A robot's vertical spindle stands on four pillars. This deck ties them to the carriage plate behind and carries one motor. Datum: spindle axis, rear = +y.

- Pillars at (±60, ±60), with 10 mm spigots that pass through the deck; pillars clamp it from above and below
- Carriage plate against a flat rear face at y = 70: M5 screws at x = ±20, 5 mm pins at x = ±45
- Motor plate on four M5 standoffs at (98.7 ± 22, ±41); the belt pulls the motor toward the axis with up to 150 N
- An 86 mm ring sits in the middle and must not touch
- A sensor bar is screwed to a side face at x = −60, with M3 screws at y = 28 and 38
- Air pressure on the spindle pulls the four pillars upward with 1.56 kN in all
- The rear face sets the spindle upright: an error here grows sevenfold at the wafer, 1.1 m out
- 150 a year

Accuracy between the pillar holes and the rear face matters most, so the deck is milled from 6061 plate. The four holes are reamed to 10 H7 and held in position to that face within 0.03 mm; the two large faces are parallel within 0.02.

The body is a 140 mm square, 10 mm thick. That is enough edge for M5 threads and 5 mm dowel holes in the rear face, and enough depth for the standoffs' threads. The pillars are joined straight through the plate, so the 1.56 kN passes along them and does not bend it.

A 90 mm bore leaves 2 mm around the ring. Two ears, each 18 mm wide, run out to x = 128 and carry the standoffs on their middle lines, with an open bay between them. A 10 mm deep notch in the left edge makes the sensor bar's face at x = −60; the front edge has a like notch. Corners are rounded to 7.5 mm, so that a stout cutter can run round the outline.

The part in OpenSCAD (millimetres):

```openscad
// Spindle deck, drawn upside down: z = 0 is its upper face, and z points down.

$fn = 96;
eps = 0.01;

PITCH = [[3, 0.5], [5, 0.8]];  // ISO metric
CORE = [[3, 2.5], [5, 4.2]];  // tap drills
REAM_STOCK = 0.2;
REAM_RUN = 1;
TIGHT = 5 - 0.015;  // reamed holes that a dowel is pressed into

// The corners of a rectangle about x, y.
function grid(width, depth, x = 0, y = 0) =
    [for (c = [[-1, -1], [1, -1], [1, 1], [-1, 1]]) [x + c[0] * width / 2, y + c[1] * depth / 2]];

DOWEL_DEPTH = 7;
DECK_T = 10;
DECK_W = 140;
DECK_CORNER = 7.5;
NOTCH_W = 96;
NOTCH_DEPTH = 10;
BAY_W = 64;
BAY_FROM = 60;
EAR_W = 100;
EAR_TO = 128;
SPINDLE_DECK_BORE = 90;
DECK_EDGE_SCREWS = [-20, 20];
DECK_EDGE_THREAD = 10;
DECK_DOWELS = [-45, 45];
PILLARS = grid(120, 120);
PILLAR_PILOT = 10;
BELT_PITCH = 5;
MOTOR_TEETH = 20;
REDUCER_TEETH = 40;
REDUCER_BELT_L = 350;

function centre_distance(teeth, belt) =
    let (
        large = teeth * BELT_PITCH / (2 * PI),
        small = MOTOR_TEETH * BELT_PITCH / (2 * PI),
        runs = belt - PI * (large + small)
    )
    round(10 * (runs + sqrt(pow(runs, 2) - 8 * pow(large - small, 2))) / 4) / 10;

REDUCER_CENTRES = centre_distance(REDUCER_TEETH, REDUCER_BELT_L);
EAR_SCREWS = grid(44, 82, REDUCER_CENTRES);
BAR_Y = 33;
BAR_THREAD = 8.5;
BAR_SCREWS = [-5, 5];

// Places of holes and screws that enter a face from above.
module down(points, z) {
    for (p = points) translate([p[0], p[1], z]) children();
}

// The same on a face that looks along +y; points are x, z.
module endwise(points, y) {
    for (p = points) translate([p[0], y, p[1]]) rotate([-90, 0, 0]) children();
}

// And on one that looks along -x; points are y, z.
module sideways(points, x) {
    for (p = points) translate([x, p[0], p[1]]) rotate([0, -90, 0]) children();
}

module drill(diameter, depth) {
    translate([0, 0, -depth]) cylinder(d = diameter, h = depth + eps);
}

module tap_blind(size, depth) {
    drill(size, depth);
    drill(lookup(size, CORE), depth + 3 * lookup(size, PITCH));
}

module ream_blind(diameter, depth) {
    drill(diameter, depth);
    drill(round(diameter) - REAM_STOCK, depth + REAM_RUN);
}

module notch() {
    low = NOTCH_W / 2 + NOTCH_DEPTH + eps;
    translate([0, -DECK_W / 2])
        polygon([[-low, -eps], [low, -eps], [NOTCH_W / 2, NOTCH_DEPTH], [-NOTCH_W / 2, NOTCH_DEPTH]]);
}

module rounded(r) {
    offset(r = r) offset(delta = -r)
        offset(r = -r) offset(delta = r)
            children();
}

// A square, notched in its front and left edges, with ears that carry a motor.
module deck_plan() {
    rounded(DECK_CORNER)
        difference() {
            union() {
                square(DECK_W, center = true);
                translate([0, -EAR_W / 2]) square([EAR_TO, EAR_W]);
            }
            notch();
            rotate(-90) notch();
            translate([BAY_FROM, -BAY_W / 2]) square([EAR_TO, BAY_W]);
        }
}

module deck() {
    difference() {
        linear_extrude(DECK_T) deck_plan();

        down([[0, 0]], DECK_T) drill(SPINDLE_DECK_BORE, DECK_T + eps, $fn = 192);
        down(PILLARS, DECK_T) drill(PILLAR_PILOT, DECK_T + eps);
        down(EAR_SCREWS, DECK_T) drill(5, DECK_T + eps);

        endwise([for (x = DECK_EDGE_SCREWS) [x, DECK_T / 2]], DECK_W / 2)
            tap_blind(5, DECK_EDGE_THREAD);
        endwise([for (x = DECK_DOWELS) [x, DECK_T / 2]], DECK_W / 2)
            ream_blind(TIGHT, DOWEL_DEPTH);
        sideways([for (y = BAR_SCREWS) [BAR_Y + y, DECK_T / 2]], NOTCH_DEPTH - DECK_W / 2)
            tap_blind(3, BAR_THREAD);
    }
}

deck();
```
